On the right side of a small plane's fuselage, this part receives a tail panel that is pushed on and pulled off by hand. Positions run aft from the panel root's leading edge, along a root 153 mm long and 15.5 mm thick. The panel brings a 4 mm carbon spar at 93 mm, a 4 mm peg at 15 mm, a servo plug of 8 × 3 mm at 63 mm, and from 40.05 to 43.65 mm a tunnel, 5.5 mm high and 11 mm long, with a hard edge at its far end to hold on to. A finger's pocket in the panel's top, from 25 to 47 mm, runs 7 mm past that edge. Only the plug's pins cross to this side, into a receptacle of 8 × 3 mm that is glued into this part. The two faces stand 0.2 mm apart. Inside the fuselage, a wooden yoke offers a bore 7.2 mm wide and 17 mm deep in line with the spar, starting 19.3 mm behind this part's outer face. The panel lifts 5 N about 104 mm out. Yearly need is 4,000.

The spar brings 5 N × 104 mm = 0.52 N m, which soft foam can't hold. A sleeve behind the plate therefore guides it over 33 mm and ends 16 mm deep in the yoke. It tapers from 7.4 to 6.8 mm, which suits both the mould and the bore. The hole is 4.1 mm, with a chamfered mouth for the rod.

The plate is 2.5 mm thick in the root's outline, with windows for the plug's receptacle and to save mass. A 4.2 mm hole at 15 mm takes the peg.

The catch is a tongue 5 mm wide, moulded on in PA6 because it must bend each time. Its barb starts 11.3 mm out, just beyond the tunnel. To pass, it bends about 1.1 mm; with 1.9 mm at the root that strains it by 1.5 × 1.9 × 1.1 / 11.6² = 2.3%, which PA6 stands repeatedly. Its tip reaches 4 mm further, where a finger can press it free. A window in the plate lets the mould form the barb's underside without a slide.

CAD program (CadQuery, mm):

```python
"""Tail socket right. x runs aft, and the root's leading edge is at x = 815. The outer face is z = 0, and z points into the fuselage."""

import math
from itertools import accumulate
import cadquery as cq

LEFT, RIGHT = 1, -1
SHUT_DRAFT = 3.5
EDGE = 3  # trailing edges
LEAD_IN = 0.6  # chamfers on spars, sleeves and sockets
RIB, RIB_GAP = 2.5, 0.2
TAIL = [(44, 815, 968, 15.5), (120, 834, 974, 12), (195, 856, 979, 10.5), (224, 874, 981, 9), (248, 905, 982, 7),
        (261, 941, 983, 5), (268, 971, 983, 3)]
NACA = [(1, 0), (0.8, 0.43), (0.55, 0.82), (0.3, 1), (0.12, 0.83), (0.03, 0.47)]
TAIL_SPAR_X = 908
TAIL_SPAR_D = 4
TAIL_SLEEVE_D = 7.4
TAIL_SLEEVE_L = 33
TAIL_SPAR_BORE = TAIL_SPAR_D + 0.1
TAIL_PLUG_X = 878
TAIL_PLUG_W = 8
TAIL_PLUG_H = 3
CATCH_X = 856
CATCH_T = 1.5
CATCH_W = 5
CATCH_BARB = 1.3
TUNNEL_L = 11
TAIL_PEG_X, TAIL_PEG_D = {LEFT: 838, RIGHT: 830}, 4  # it takes the panel's twist, and keeps a panel out of the wrong socket
TAIL_WINDOWS = [(866, 9, 10.5), (893, 16, 10), (928, 26, 6)]  # x, length, height, in rib and socket
GLUE_GAP = 0.1


def oblong(u0, u1, v0, v1):
    return [(u0, v0), (u1, v0), (u1, v1), (u0, v1)]


def foil_parameters(foil, slender):
    return [0, *accumulate(math.hypot(b[0] - a[0], (b[1] - a[1]) * slender) ** 0.5 for a, b in zip(foil, foil[1:]))]


def tail_section(nose, tail, thick, edge=EDGE):
    """A symmetric section."""
    foil = [*NACA, (0, 0), *((u, -v) for u, v in NACA[::-1])]
    points = [(nose + (tail - nose) * u, thick / 2 * v + math.copysign(edge / 2 * u * u, len(NACA) - k)) for k, (u, v) in enumerate(foil)]
    return cq.Workplane("XY").spline(points, parameters=foil_parameters(foil, 0.04)).close()


def tail_plate():
    """A plate of the tail's root section, from z = 0 into the fuselage, with the window for the plug's receptacle."""
    plate = tail_section(*TAIL[0][1:]).extrude(RIB)
    plate = plate.cut(
        cq.Workplane("XY", origin=(TAIL_PLUG_X, 0, 0)).box(TAIL_PLUG_W + GLUE_GAP, TAIL_PLUG_H + GLUE_GAP, 3 * RIB)
    )
    for x, length, height in TAIL_WINDOWS:
        plate = plate.cut(
            cq.Workplane("XY", origin=(x, 0, 0)).box(length, height, 3 * RIB).edges("|Z").fillet(2.5)
        )
    return plate


CATCH_HOOK = RIB_GAP + TUNNEL_L + 0.1


def barb_steel():
    """The mould's blade, which passes through a window in the socket's plate and forms the barb's underside."""
    face, half = CATCH_X - CATCH_T / 2, CATCH_W / 2 + 0.02 - CATCH_HOOK * math.tan(math.radians(SHUT_DRAFT))
    height = RIB + CATCH_HOOK
    spread = height * math.tan(math.radians(SHUT_DRAFT))
    lean = height * math.tan(math.radians(0.6))
    return (
        cq.Workplane("XY", origin=(0, 0, -CATCH_HOOK))
        .polyline(oblong(face - 2.5, face, -half, half)).close()
        .workplane(offset=height)
        .polyline(oblong(face - 2.5 - spread, face + lean, -half - spread, half + spread)).close()
        .loft(ruled=True)
    )


side = RIGHT

x, tip, half = CATCH_X - CATCH_T / 2, CATCH_HOOK + 4, CATCH_W / 2
catch = (
    cq.Workplane("XZ")
    .polyline([(x - CATCH_BARB, 0), (x - CATCH_BARB + 0.1, -CATCH_HOOK - 0.6), (x + 0.6, -tip), (x + CATCH_T, -tip), (x + CATCH_T + 0.5, 0)])
    .close()
    .extrude(half, both=True)
    .intersect(
        cq.Workplane(cq.Plane((x, 0, 0), (1, 0, 0), (0, 0, -1)))
        .rect(10, CATCH_W)
        .extrude(tip + 1, taper=SHUT_DRAFT)
    )
)
sleeve = (
    cq.Workplane("XY", origin=(TAIL_SPAR_X, 0, RIB))
    .circle(TAIL_SLEEVE_D / 2)
    .extrude(TAIL_SLEEVE_L, taper=0.5)
)
socket = tail_plate().union(catch).cut(barb_steel()).union(sleeve)
socket = (
    socket.copyWorkplane(cq.Workplane("XY", origin=(0, 0, RIB)))
    .pushPoints([(TAIL_PEG_X[side], 0)])
    .hole(TAIL_PEG_D + 0.2)
)
socket = (
    socket.copyWorkplane(cq.Workplane(cq.Plane((0, 0, 0), (1, 0, 0), (0, 0, -1))))
    .pushPoints([(TAIL_SPAR_X, 0)])
    .cskHole(TAIL_SPAR_BORE, TAIL_SPAR_BORE + 2 * LEAD_IN, 90)
)

result = socket
```
